A small robot car has two circuit boards as its frame, one above the other. This part holds them apart at three places.

- Distance between the boards' facing surfaces: 30 mm.
- Each board is 1.6 mm thick, with a 2.2 mm hole on the part's axis.
- An M2 x 5 screw comes through each board, so 3.4 mm of it enters the part.
- A programming plug stands 3 mm from the axis of one of them.
- The flat cable's two plugs, one on each board, stand 2.2 mm from the axis of another.
- In a hard knock, the upper board pushes each one sideways with about 13 N, both ends being held.
- The car is dropped in its carton and opened now and then to change the battery, so the threads must stand repeated use.
- 60,000 a year.

The screws come out at every battery change, so I want metal threads, and brass C360 cuts them cleanly. The stock is drawn rod with a straight knurl, 3.3 mm over the ribs. It is sawn, faced to 30 mm, then drilled and tapped from each end in a collet. That radius of 1.65 mm leaves over 1.3 mm to the programming plug, and 0.5 mm to the flat cable's plugs, so the rod can't grow much.

The thread is 5 mm deep in a 6.5 mm drilling, so a screw entering 3.4 mm clamps the board before it runs out of thread. A small 0.15 mm countersink starts it. The weakest section is the end, where the 3.1 mm knurl root surrounds the 2.3 mm countersink with a 0.4 mm wall. The knock gives 13 x 15 = 195 N mm there, and 195 / 2.0 mm³ is just under 100 MPa, which this brass carries. The fourteen ribs give fingers a grip while the screw is driven.

The part in FreeCAD (millimetres):

```python
"""Pillar."""

import FreeCAD as App
import Part
from FreeCAD import Vector
from math import cos, radians, sin, tan

SIDES = (1, -1)  # upper end, lower end
PILLAR_L, PILLAR_D, PILLAR_ROOT_D, PILLAR_RIBS = 30, 3.3, 3.1, 14
M2 = 2
M2_TAP_DRILL = 1.6
PILLAR_THREAD_L, PILLAR_DRILL_L, PILLAR_MOUTH = 5, 6.5, 0.15


def polar(r, angle):
    return r * cos(radians(angle)), r * sin(radians(angle))


def pillar_section():
    """Straight-knurled rod."""
    mean, wave, corners = (PILLAR_D + PILLAR_ROOT_D) / 4, (PILLAR_D - PILLAR_ROOT_D) / 4, 8 * PILLAR_RIBS
    return [polar(mean + wave * cos(radians(a * PILLAR_RIBS)), a) for a in (i * 360 / corners for i in range(corners))]


point = M2_TAP_DRILL / 2 / tan(radians(59))
section = [Vector(x, y, -PILLAR_L / 2) for x, y in pillar_section()]
pillar = Part.Face(Part.makePolygon(section + section[:1])).extrude(Vector(0, 0, PILLAR_L))
for s in SIDES:  # a tapped hole in each end
    end = Vector(0, 0, s * PILLAR_L / 2)
    drill_end = Vector(0, 0, s * (PILLAR_L / 2 - PILLAR_DRILL_L))
    inward = Vector(0, 0, -s)
    pillar = pillar.cut(Part.makeCylinder(M2_TAP_DRILL / 2, PILLAR_DRILL_L, end, inward))
    pillar = pillar.cut(Part.makeCone(M2_TAP_DRILL / 2, 0, point, drill_end, inward))
    pillar = pillar.cut(Part.makeCylinder(M2 / 2, PILLAR_THREAD_L, end, inward))
    pillar = pillar.cut(Part.makeCone(M2 / 2 + PILLAR_MOUTH, M2 / 2, PILLAR_MOUTH, end, inward))

result = pillar
Part.show(result)
```
